Sample gas with a dew point of 36 °C runs through a CO2 sensor on a steel bulkhead, and must not condense there in a 22 °C room. The cover must keep sensor and hoses near 45 °C. From the sensor's centre: its body is 100 x 50 mm and stands 42 mm off the bulkhead, on a flange 126 mm wide. Two hoses come through 51 mm below, 30 mm to each side, in 16 mm grommets, and stand 29 mm off. A heating foil behind them, 124 x 32 mm, reaches 62 °C. A 4 mm cable and two thin leads leave downwards along the bulkhead, 6 mm to one side. The cabinet's rear panel is 60 mm from the bulkhead. 3,000 a year.

The piece is a moulded cap of polystyrene bead foam, open towards the bulkhead, so it goes on after sensor and hoses are connected.

The hollow is 130 x 88 x 44 mm. It clears the flange by 2 mm at each end, the body by 2 mm in depth and the grommets by 1 mm. Walls of 10 mm make the outside 150 x 108 x 54 mm, which leaves 6 mm to the rear panel for whatever holds the cap down.

The loss through the foam is about 0.036 m² × 0.035 / 0.01 × 23 K = 2.9 W. The bulkhead draws off more, so the temperature inside is still to be tested.

A notch, 10 mm wide and 6 mm deep in the rim, lets the cable out. Its sides lean by 5°, so that the mould can shut off there; the other walls have 1° of draft.

CAD program (FreeCAD, mm):

```python
"""Sensor box, drawn from the middle of its rim, which lies 16 mm below the sensor's centre.

+Y points down and +Z away from the bulkhead.
"""

import math

import FreeCAD as App
import Part
from FreeCAD import Vector

SENSOR_BOX = (150, 108, 54)
BOX_WALL = 10


def outline(w, h, r, z):
    """Rectangle centred on the Z axis, with corners of radius r."""
    x, y = w / 2 - r, h / 2 - r
    centres = [Vector(x, y, z), Vector(-x, y, z), Vector(-x, -y, z), Vector(x, -y, z)]
    if not r:
        return Part.makePolygon(centres + centres[:1])
    arcs = [
        Part.makeCircle(r, c, Vector(0, 0, 1), 90 * i, 90 * (i + 1))
        for i, c in enumerate(centres)
    ]
    edges = []
    for i, arc in enumerate(arcs):
        following = arcs[(i + 1) % 4]
        start = arc.valueAt(arc.LastParameter)
        end = following.valueAt(following.FirstParameter)
        edges += [arc, Part.makeLine(start, end)]
    return Part.Wire(edges)


def slab(w, h, depth, r=0, at=(0, 0), taper=0):
    """A rectangle raised from the XY plane, its sides leaning in by taper degrees."""
    inset = depth * math.tan(math.radians(taper))
    bottom = outline(w, h, r, 0)
    top = outline(w - 2 * inset, h - 2 * inset, max(r - inset, 0), depth)
    solid = Part.makeLoft([bottom, top], True, True)
    return solid.translated(Vector(at[0], at[1], 0))


def cable_notch():  # its sides lean, so that the mould shuts off at 5 degrees
    return slab(10, 2 * BOX_WALL + 4, 6, at=(6, SENSOR_BOX[1] / 2), taper=5)


w, h, d = SENSOR_BOX
cap = slab(w, h, d, 8, taper=1)
cap = cap.cut(slab(w - 2 * BOX_WALL, h - 2 * BOX_WALL, d - BOX_WALL, 3, taper=1))
cap = cap.cut(cable_notch())

result = cap
Part.show(result)
```
